- One of two forks of a low-lift pallet truck for 1,500 kg. Datum: heel and floor, forks lowered.
- Pallet entry is 100 mm high. A separate 140 mm nose completes the 1,200 mm length; its rim reaches down to 42 mm.
- A roller carrier 140 mm wide swings inside the fork on a 20 mm pin, 635 mm behind the heel and 40 mm up. Its rollers reach up to 80 mm.
- At that pin a steel boss, 36 mm across and 12.7 mm thick, is welded inside each wall. Between the bosses the carrier narrows to 115 mm.
- Near that pin, a crank, 67 mm wide over its pin, swings up to 89.8 mm.
- A lever, 67 mm wide over its pin, passes down through the fork's top, from 25 mm ahead of the heel forward. The fork ends 100 mm ahead.
- A sensor cable leaves sideways by a 16 mm bush, 48 mm ahead and 42 mm up.
- Load: 7.4 kN spread over the length, and a pull of 30 kN between roller pin and heel.
- 600 a year.

Rollers at 80 mm and a pallet entry at 100 mm leave little for the fork's top. It is 6.35 mm S355 with its face at 90 mm, folded into a channel open below. The walls go down to 22 mm for bending strength. At 160 mm outside, they clear the carrier by 3.6 mm each side.

The crank stands higher than the sheet's underside, so a window of 240 x 84 mm lets it in; it stays just under the load. Behind the pin the load overhangs by 565 mm: 3.5 kN x 283 mm = 980 N·m, about 72 MPa with the window cut out. The pin's holes lie in the same section and would raise that to over 130 MPa; the bosses make up for them.

The lever's slot is 72 mm wide and open at the front. The 30 kN pull has to pass round its closed end, so the corners there have a 20 mm radius.

Toward the nose the walls taper to 42 mm, to meet its rim. The pin's holes are reamed after welding, so that both walls line up.

The model, in build123d:

```python
"""Fork."""

import math
from build123d import *

FORK_T = 6.35
EDGE_BREAK = 0.3  # where a hand meets a piece that is too large to tumble, its cut edges are brushed on the flat blank
FORK_L = 1200
FORK_W = 160
FORK_TOP = 90
FORK_LOW = 22
FORK_BEND, FORK_ROOT, ROOT_SLOT, ROOT_SLOT_X, ROOT_SLOT_R = 10, 100, 72, 15, 20  # the root reaches ahead of the heel
WINDOW_X, WINDOW_L, WINDOW_W = -705, 240, 84
NOSE_L = 140
NOSE_LOW = 42
TIP_WAY = (48, 42)
ROCKER_AT = (-635, 40)
PIN_D = 20


def outline(points, radius=0):
    """A polygon, drawn anticlockwise, with all its corners rounded."""
    area = sum(a[0] * b[1] - a[1] * b[0] for a, b in zip(points, [*points[1:], points[0]]))
    with BuildSketch() as shape:
        Polygon(*(points if area > 0 else points[::-1]), align=None)
        if radius:
            fillet(shape.vertices(), radius)
    return shape.sketch


def window(x0, x1, y0, y1, radius=0):
    return outline([(x0, y0), (x1, y0), (x1, y1), (x0, y1)], radius)


def folded(points, t, r):
    """Section of a sheet that is folded to the left along these outside corners, with the inside radius r."""
    with BuildSketch() as section:
        with BuildLine():
            FilletPolyline(*points, radius=r + t)
            offset(amount=t, side=Side.LEFT)
        make_face()
    return section.sketch


def holes(d, *places):
    with BuildSketch() as shape:
        with Locations(*places):
            Circle(d / 2)
    return shape.sketch


NOSE_X = NOSE_L - FORK_L


def fork_blank():
    y, knee = FORK_W / 2, ROCKER_AT[0] - 30
    with BuildPart() as fork:
        with BuildSketch(Plane.YZ.offset(NOSE_X)):
            add(folded([(y, FORK_LOW), (y, FORK_TOP), (-y, FORK_TOP), (-y, FORK_LOW)], FORK_T, FORK_BEND))
        extrude(amount=FORK_ROOT - NOSE_X, dir=(1, 0, 0))
        with BuildSketch(Plane.XZ):  # the walls taper from the rocker's pin to the nose
            add(outline([(NOSE_X, FORK_LOW), (knee, FORK_LOW), (NOSE_X, NOSE_LOW)]))
            add(holes(PIN_D, ROCKER_AT))
            add(holes(16, TIP_WAY))  # the tip sensor's cable leaves here
        extrude(amount=FORK_W, both=True, mode=Mode.SUBTRACT)
        with BuildSketch(Plane.XY.offset(FORK_TOP)):
            with Locations((WINDOW_X, 0)):
                RectangleRounded(WINDOW_L, WINDOW_W, 20)
            add(window(ROOT_SLOT_X, FORK_ROOT + 2 * ROOT_SLOT_R, -ROOT_SLOT / 2, ROOT_SLOT / 2, ROOT_SLOT_R))  # for the lever; the fork's pull passes round its corners
        extrude(amount=-FORK_T, mode=Mode.SUBTRACT)
    return fork.part


blank = fork_blank()
t = FORK_T
bores = (PIN_D,)

across = lambda edge: abs(edge.length - t) < 0.001
with BuildPart() as sheet:
    add(blank)
    cuts = sheet.faces().filter_by(lambda face: any(map(across, face.edges())))
    mouths = [edge for edge in cuts.edges() if edge.is_closed and round(edge.length / math.pi, 1) in bores]
    chamfer([edge for edge in cuts.edges() if not across(edge) and not edge.is_closed] + mouths, EDGE_BREAK)

result = sheet.part
```
